Six clamps hold a welding robot's cable harness along the arm. Each has a rubber cuff round the harness, a steel strap over it, and this part underneath.

Requirements, with z = 0 on the mounting face:
- The harness's centre runs at z = 45.
- The cuff measures 65 or 66 mm outside when free, and must be squeezed to 64 mm.
- The strap is 30 mm wide. Its flat feet lie 9 mm below the harness's centre and reach 55 mm to each side.
- Two M6 screws, 46 mm either side of the centre, pass through strap and part into the mounting.
- One of the six hangs on two bosses of 24 mm diameter under the screws, with nothing between them.
- The squeeze must not depend on how hard the screws are tightened.
- 9,000 a year.

To make the squeeze independent of torque, the strap's feet must land on solid metal. The saddle is therefore a full block, 36 mm high, with a column under each screw. The screws clamp metal to metal, and the 32 mm radius of trough and strap sets how far the rubber is pressed.

The trough leaves 13 mm of floor, which bridges the gap where the block hangs on two bosses. Between the trough's mouth and each 6.6 mm hole stand 12 mm.

The block is 110 mm long and 30 mm wide, to match the strap. One outline runs through its whole width, so it is milled on its side from flat aluminium bar, and then only the two holes remain. Black anodising protects it.

The part in CadQuery (millimetres):

```python
"""Clamp saddle."""

import math
import cadquery as cq

CLEARANCE = {3: 3.4, 4: 4.5, 5: 5.5, 6: 6.6, 8: 9, 10: 11, 12: 13.5, 16: 17.5, 20: 22}

CLAMP_SCREWS = 46  # from the middle of a harness clamp
SADDLE_RISE = 45
CUFF_D = 64
CLAMP_HALF = 55
CLAMP_W = 30
SADDLE_H = 36
SADDLE_HOLES = [(k * CLAMP_SCREWS, 0) for k in (1, -1)]
SADDLE_MOUTH = math.sqrt((CUFF_D / 2) ** 2 - (SADDLE_RISE - SADDLE_H) ** 2)

piece = (
    cq.Workplane("XZ")
    .moveTo(CLAMP_HALF, 0)
    .lineTo(CLAMP_HALF, SADDLE_H)
    .lineTo(SADDLE_MOUTH, SADDLE_H)
    .threePointArc((0, SADDLE_RISE - CUFF_D / 2), (-SADDLE_MOUTH, SADDLE_H))
    .lineTo(-CLAMP_HALF, SADDLE_H)
    .lineTo(-CLAMP_HALF, 0)
    .close()
    .extrude(CLAMP_W / 2, both=True)
    .faces("<Z")
    .workplane(origin=(0, 0, 0))
    .pushPoints(SADDLE_HOLES)
    .hole(CLEARANCE[6])
)

result = piece
```
